A camera head hangs at the end of a telescopic arm. Design the arm's last, innermost stage.

1. It hangs from two profile-rail carriages, 120 mm apart, each with four M3 threads on 15 × 20 mm. Their screws can only come from below.
2. The head's case is bolted up against the underside with two M3 screws from above, 484 and 520 mm ahead of the front carriage.
3. That underside lies 30 mm below the carriages. A cable channel and small covers are screwed to it and to the top; they carry little. The tab of the belt that moves the stage is screwed to the underside too, with two screws on the centre line, 62 and 78 mm behind the front carriage. The belt pulls with up to 75 N, 27 mm beside that line.
4. With its camera the head weighs 1 kg, with its weight up to 595 mm ahead of the front carriage.
5. On one side the stage slides past a belt anchor, 17 mm from the centre line, and belt pulleys, whose screw heads stand 17.2 mm from it.
6. It slides through a felt wiper; dust and damp.

Sixty a year are needed.

A closed tube is the lightest way to carry a head so far out, and it slides well through a wiper. I take rectangular aluminium tube, 32 × 30 × 2 mm, sawn to 695 mm, drilled in a jig and powder coated. The half width of 16 mm passes the belt anchor with 1 mm to spare and the pulleys' screw heads with 1.2.

Left open, the tube's front end and the two 6.5 mm holes above the head's screws would lead dust and damp past the wiper into the arm. So a plastic plug closes the 28 × 26 mm opening, pushed in flush, and a small one closes each of the two holes, pushed in once the head is bolted on.

- Sag: the tube bends between its carriages too, so 9.81 N at 595 mm lowers the head by 9.81 × 595² × (595 + 120) / (3 × 70,000 × 31,000) = 0.4 mm.
- Stress at the carriage, with the holes taken off, is about 4 MPa. Stiffness and threads decide here, not strength.
- Screws through one wall need a way in through the other. Each carriage screw has a 6.5 mm hole below it, and each of the head's two screws has one above.
- The 2 mm wall takes 2.9 mm thread-forming screws in 2.3 mm holes, so cable channel and covers need no nuts inside the tube.
- The belt's tab holds in the same way. Its pull puts 75 × 27 / 16 = 127 N across and 38 N along on each of the two screws, together 132 N, which is 132 / (2.9 × 2) = 23 MPa on the wall.

The part in CadQuery (millimetres):

```python
"""Stage tube. The front carriage's middle is at x = -410, y = 0, and its underside at z = 85; the head lies toward -x."""

import cadquery as cq

BEAM_LOW = 117
GUIDE_H = 13
SLIDER_BOLTS = (15, 20)
SLIDER_SPAN = 120
INNER_SLIDER_X = -410
MIDDLE_T = 6
MIDDLE_TOP = BEAM_LOW - GUIDE_H
MIDDLE_CEILING = MIDDLE_TOP - MIDDLE_T
STAGE_X, STAGE_W, STAGE_H, STAGE_WALL = (-965, -270), 32, 30, 2
STAGE_TOP = MIDDLE_CEILING - GUIDE_H
STAGE_LOW = STAGE_TOP - STAGE_H
DUCT_X, DUCT_SCREW_X = (-790, -370), (-770, -620, -470)
PLUG_COVER_SCREWS = [(-850, 9.5), (-805, 9.5)]
TAB_X = -340
DUCT_CLAMP_BOLTS = (-4.5, 9)
CAP_X = -912
CAP_SCREWS = 14
CASE_SCREWS = 36
CLEAR = {3: 3.4, 4: 4.5, 5: 5.5, 6: 6.6, 8: 9, 12: 13.5}
PILOT_HOLE = {2.9: 2.3, 3.5: 2.8}  # for thread-forming screws; here the 2.9 ones, in the aluminium wall
BOTH = (1, -1)


def grid(across, along, x=0, y=0):
    return [(x + i * across / 2, y + k * along / 2) for i in BOTH for k in BOTH]


def drill(points, d, low):
    """Cutters through one wall of the tube, whose lower side is at z = low."""
    return cq.Workplane("XY", origin=(0, 0, low)).pushPoints(points).circle(d / 2).extrude(STAGE_WALL)


CAP_HOLES = [(CAP_X, s * CAP_SCREWS / 2) for s in BOTH]
CASE_HOLES = [(CAP_X + s * CASE_SCREWS / 2, 0) for s in BOTH]
DUCT_SCREWS = [(x, 0) for x in DUCT_SCREW_X]
DUCT_CLAMP_SCREWS = [(DUCT_X[1] + 5, y) for y in DUCT_CLAMP_BOLTS]
INNER_SLIDER_SCREWS = [p for k in (0, 1) for p in grid(*SLIDER_BOLTS, x=INNER_SLIDER_X + k * SLIDER_SPAN)]
TAB_SCREWS = [(TAB_X + s * 8, 0) for s in BOTH]


def make_stage_tube():
    top_wall = STAGE_TOP - STAGE_WALL
    tube = (
        cq.Workplane("YZ", origin=(STAGE_X[0], 0, (STAGE_LOW + STAGE_TOP) / 2))
        .rect(STAGE_W, STAGE_H)
        .rect(STAGE_W - 2 * STAGE_WALL, STAGE_H - 2 * STAGE_WALL)
        .extrude(STAGE_X[1] - STAGE_X[0])
    )
    tube = tube.cut(drill(INNER_SLIDER_SCREWS, CLEAR[3], top_wall))
    tube = tube.cut(drill(INNER_SLIDER_SCREWS, 6.5, STAGE_LOW))  # the screws and their key pass here
    tube = tube.cut(drill(CASE_HOLES, CLEAR[3], STAGE_LOW))
    tube = tube.cut(drill(CASE_HOLES, 6.5, top_wall))  # plugged once the head is bolted on; the tube's front end is plugged too
    tube = tube.cut(drill(DUCT_SCREWS + TAB_SCREWS + PLUG_COVER_SCREWS + DUCT_CLAMP_SCREWS, PILOT_HOLE[2.9], STAGE_LOW))
    return tube.cut(drill(CAP_HOLES, PILOT_HOLE[2.9], top_wall))


result = make_stage_tube()
```
